This is the base of a round two-wheel classroom robot, and everything bolts to it; we need 5,000 a year. From its centre, x along the axle, 42 mm tyres 19 mm wide sit at x = ±42.8, their axle 5 mm above the top face, with hub teeth reaching in to x = ±32.9. Each wheel is lowered in from above, already on its motor. Motor brackets use M2 screws at (±25.5, ±9) and 1.45 mm pegs at (±28.4, ±8). Casters below, reaching 59.5 mm out, use 2 mm tapping screws at (±8.25, ±51.7).

Controllers need M3 holes. UNO, also turned half round: (24.6, -29.5), (-23.7, -28.3), (19.5, 22.5), (-8.5, 22.5). UNO centred, either way round, on three of its holes: (±14, 25.4), (±29.3, -25.1), (±14, -20), (±29.1, 30.5). MEGA: (24.6, -36.5), (-23.7, -35.3), (19.5, 15.5), (-8.5, 15.5), (-23.7, 39.7), (24.6, 46). RoMeo: (-29.6, 37.3), (35.3, 37.3), (-28.4, -32), (28.5, -41.3). The loaded robot weighs 0.37 kg, carries loose wiring, and must turn within 135 mm.

Loose wiring lies on this plate, so it should insulate. I use 1.6 mm FR4, drilled and routed by a board house, which needs no mould for its many holes. A 122 mm disc covers the casters and stays well inside the turning circle.

Each wheel slot is 22.6 × 45 mm, centred at x = 43.3. That leaves 0.9 mm to the hub teeth, 2.3 mm outside the tyre and 1.5 mm at each end as the wheel is lowered. The slot stays closed, with 6.4 mm of rim outside it at the axle, less a 3 mm hole there, and 2.2 mm at its outer corners, the plate's weak spot in a knock.

Controller holes are 3.4 mm, bracket and caster screw holes 2.2 and peg holes 1.6. Rows of 3.2 mm holes fill free areas for other hardware. Windows, a centre hole and small slots complete the outline.

The weakest section keeps about 23 mm of width between the wheel slots. All the weight at one caster, 43 mm from that section, gives 3.6 × 43 = 155 N mm, or 16 MPa, which is low for FR4.

The model, in FreeCAD:

```python
"""Plate."""

import math
import FreeCAD as App
import Part
from FreeCAD import Vector

BRACKET_X = 25.5
BRACKET_PITCH = 18
PEG_AT = (2.9, 8)
CASTER_Y, CASTER_PITCH = 51.7, 16.5
PLATE_D, PLATE_T, CUTOUT_R = 122, 1.6, 1
CENTRE_HOLE_D, M2_HOLE_D, M3_HOLE_D, CONTROLLER_HOLE_D = 6, 2.2, 3.2, 3.4
RIM_HOLE_D, RIM_HOLE_R = 3, 58.5
PEG_HOLE_D = 1.6  # under the brackets' ears
WHEEL_SLOT, WHEEL_SLOT_X = (22.6, 45), 43.3
WINDOW, WINDOW_Y = (10.4, 10.4), 22.8
MOTOR_SLOT, MOTOR_SLOT_AT = (17.2, 5), (11.9, 8.9)
CASTER_SLOT, CASTER_SLOT_AT = (8.3, 5.1), (16.4, 49.9)
ROW_X, ROW_FROM, ROW_PITCH, ROW_HOLES = 19.5, 15.5, 7, 4
FOURFOLD_HOLES = [(13.2, 4), (42, 32.7)]
PAIRED_HOLES = [(37.2, 42.9), (24.6, 51), (37.5, -41.6), (25.5, -50.7)]
UNO_HOLES = [(13.97, 2.54), (15.24, 50.8), (66.04, 7.62), (66.04, 35.56)]
MEGA_HOLES = UNO_HOLES + [(90.17, 50.8), (96.52, 2.54)]
CONTROLLER_X, UNO_Y, MEGA_Y = 27.1, -43.5, -50.5
CENTRED_UNO_HOLES = [(14, 25.4), (29.3, -25.1), (14, -20), (29.1, 30.5)]  # each with its mirror image
ROMEO_HOLES = [(-29.6, 37.3), (35.3, 37.3), (-28.4, -32), (28.5, -41.3)]


def polar(radius, degrees):
    return radius * math.cos(math.radians(degrees)), radius * math.sin(math.radians(degrees))


def mirrored(points):
    return [(side * x, y) for x, y in points for side in (1, -1)]


def fourfold(points):
    return mirrored([(x, side * y) for x, y in points for side in (1, -1)])


BRACKET_SCREWS = fourfold([(BRACKET_X, BRACKET_PITCH / 2)])
CASTER_SCREWS = fourfold([(CASTER_PITCH / 2, CASTER_Y)])


def plate_holes():
    """The plate's round holes as {diameter: centres}."""
    uno = [(CONTROLLER_X - across, UNO_Y + along) for along, across in UNO_HOLES]
    mega = [(CONTROLLER_X - across, MEGA_Y + along) for along, across in MEGA_HOLES]
    controllers = uno + [(-x, -y) for x, y in uno] + mega + mirrored(CENTRED_UNO_HOLES) + ROMEO_HOLES
    rows = fourfold([(ROW_X, ROW_FROM + k * ROW_PITCH) for k in range(ROW_HOLES)])
    free_rows = [hole for hole in rows if all(math.dist(hole, other) > M3_HOLE_D for other in controllers)]
    return {
        CENTRE_HOLE_D: [(0, 0)],
        CONTROLLER_HOLE_D: controllers,
        M3_HOLE_D: free_rows + fourfold(FOURFOLD_HOLES) + mirrored(PAIRED_HOLES),
        RIM_HOLE_D: [polar(RIM_HOLE_R, angle) for angle in range(0, 360, 90)],
        M2_HOLE_D: BRACKET_SCREWS + CASTER_SCREWS,
        PEG_HOLE_D: fourfold([(BRACKET_X + PEG_AT[0], PEG_AT[1])]),
    }


def cutout(size, centre):
    """A block with rounded corners that reaches through the plate."""
    corner = Vector(centre[0] - size[0] / 2, centre[1] - size[1] / 2, -PLATE_T)
    block = Part.makeBox(size[0], size[1], 3 * PLATE_T, corner)
    return block.makeFillet(CUTOUT_R, [e for e in block.Edges if e.BoundBox.ZLength > PLATE_T])


def routed_plate():
    """The routed shape: the disc with its slots and windows."""
    cutouts = []
    for size, centres in (
        (WHEEL_SLOT, mirrored([(WHEEL_SLOT_X, 0)])),
        (WINDOW, [(0, WINDOW_Y), (0, -WINDOW_Y)]),
        (MOTOR_SLOT, fourfold([MOTOR_SLOT_AT])),
        (CASTER_SLOT, fourfold([CASTER_SLOT_AT])),
    ):
        cutouts += [cutout(size, centre) for centre in centres]
    return Part.makeCylinder(PLATE_D / 2, PLATE_T).cut(cutouts)


plate = routed_plate()
for diameter, centres in plate_holes().items():
    plate = plate.cut([Part.makeCylinder(diameter / 2, 3 * PLATE_T, Vector(x, y, -PLATE_T)) for x, y in centres])

result = plate.removeSplitter()
Part.show(result)
```
